This thin barrier keeps liquid solvent off a soft silicone sealing ring in a bottle closure. The ring, 40.5 mm outside and 3 mm thick, is cured on the barrier's upper side and presses it against a glass rim with 165 N; rim bores start at 27 mm. Through the middle passes a plastic spigot of 26.5 mm, whose tip tapers to 24.8 mm. The barrier is pushed over it at assembly and should close round it against splashes. Methanol, ethanol, acetonitrile, water and steam at 121 °C reach it. Make 1,000 a year.

PTFE resists all the listed solvents and the steam. Nothing bonds to it untreated, so the film is etched on one side, where the silicone cures. The part is flat and of one thickness, so a plain ring cut from film is enough.

At 0.25 mm the film can bend with the silicone and follow the glass. The outside matches the silicone's 40.5 mm, so the whole sealing face is covered.

The bore is 26.3 mm, 0.2 mm less than the spigot. It therefore stretches by 0.2 / 26.3, or 0.8%, and hugs the spigot. PTFE springs back from only about 1.2%, so a much tighter bore would stay stretched and gain nothing. Clamping, or creep in steam, may still open a hairline gap there, so this is a splash guard and not a second seal.

The model, in build123d:

```python
"""Facing."""

from build123d import *

GASKET_D, GASKET_BORE = 40.5, 26.3  # the facing's bore hugs the spigot
FACING_T = 0.25

with BuildPart() as facing:
    with BuildSketch():
        Circle(GASKET_D / 2)
        Circle(GASKET_BORE / 2, mode=Mode.SUBTRACT)
    extrude(amount=FACING_T)

result = facing.part
```
